- Seals the removable lid of a small survey boat against rain, spray and short immersion, over years of opening and closing.
- It lies between a flat plastic coaming and a flat 3 mm plastic lid. Hard stops hold these 4 mm apart.
- The stops are ten round nuts of 9 mm, which pass through the seal. From the centre of the opening they stand at (±177.1, ±111.1), (±59, ±117) and (±183, 0) mm.
- Room: outside the 344 × 212 mm opening (corners R9) and inside the coaming's 394 × 262 mm outline. The coaming's edge is rounded R9, so its flat top measures only 382 × 250 mm.
- The screws are up to 118 mm apart. Lid and coaming are thin and bow apart between them if the seal pushes hard.
- 150 a year.

Thin plastic on both sides decides this seal: it has to be soft and narrow. I choose closed-cell EPDM sponge of the soft grade 2A1, 6 mm thick. The stops press it to 4 mm, a squeeze of one third, which leaves something in hand where the lid bows between screws.

The band is 8 mm wide and follows the line of the screws. At the same squeeze, a 16 mm band would push twice as hard and bow the lid further.

A 9 mm nut would cut an 8 mm band in two. So the band widens to a 22 mm eye round each nut, with a 9.2 mm hole, which leaves 6.4 mm of sponge all round. R3 blends join eye and band. The outermost 3.1 mm of each eye lies on the coaming's round shoulder. There the gap grows to 4.6 mm, which still squeezes the sponge by 24 %.

It is die-cut as one unbroken frame, so the ring has no seam to leak.

CAD program (CadQuery, mm):

```python
"""Hatch gasket. A band along the screws, with an eye round each nut; it is narrow, so that it does not bow lid and coaming apart.

x runs forward from the boat's stern, so the centre of the opening is at x = 463, y = 0; z = 0 is the coaming's face."""

import math
import cadquery as cq

HATCH_X, HATCH_L, HATCH_W, HATCH_R = 463, 426, 294, 50
HATCH_SCREW_IN = 30
HATCH_STATIONS = (-1, -1 / 3, 1 / 3, 1)  # the screws along each side, evenly from corner to corner
SPONGE_T = 6
SPONGE_W = 8
SPONGE_EYE = 22
SPONGE_BLEND = 3
HATCH_NUT_HOLE = 9.2


def cos(a):
    return math.cos(math.radians(a))


def hatch_plate(inset=0):
    return (
        cq.Workplane("XY", origin=(HATCH_X, 0, 0))
        .rect(HATCH_L - 2 * inset, HATCH_W - 2 * inset)
        .extrude(SPONGE_T)
        .edges("|Z")
        .fillet(HATCH_R - inset)
    )


CORNER_SCREW = (HATCH_R - HATCH_SCREW_IN) * cos(45) - HATCH_R
HATCH_SCREWS = [(HATCH_X + u * (HATCH_L / 2 + (CORNER_SCREW if v else -HATCH_SCREW_IN)), v * (HATCH_W / 2 + (CORNER_SCREW if abs(u) == 1 else -HATCH_SCREW_IN)))
                for u in HATCH_STATIONS for v in (-1, 0, 1) if abs(u) == 1 or v]


def eye_place(x, y):
    # turned along the band, so that the circle's seam lies inside it
    along = math.atan2(round(2 * (x - HATCH_X) / HATCH_L), -round(2 * y / HATCH_W))
    return cq.Location((x, y, 0), (0, 0, 1), math.degrees(along))


def at_eye(edge):
    c = edge.Center()
    return any(math.dist((c.x, c.y), at) < SPONGE_EYE / 2 + 1e-3 for at in HATCH_SCREWS)


band = hatch_plate(HATCH_SCREW_IN - SPONGE_W / 2).cut(hatch_plate(HATCH_SCREW_IN + SPONGE_W / 2))
eyes = (
    cq.Workplane("XY")
    .pushPoints([eye_place(x, y) for x, y in HATCH_SCREWS])
    .circle(SPONGE_EYE / 2)
    .extrude(SPONGE_T)
)
nut_holes = cq.Workplane("XY").pushPoints(HATCH_SCREWS).circle(HATCH_NUT_HOLE / 2).extrude(SPONGE_T)

gasket = band.union(eyes).edges("|Z").filter(at_eye).fillet(SPONGE_BLEND).cut(nut_holes)

result = gasket
```
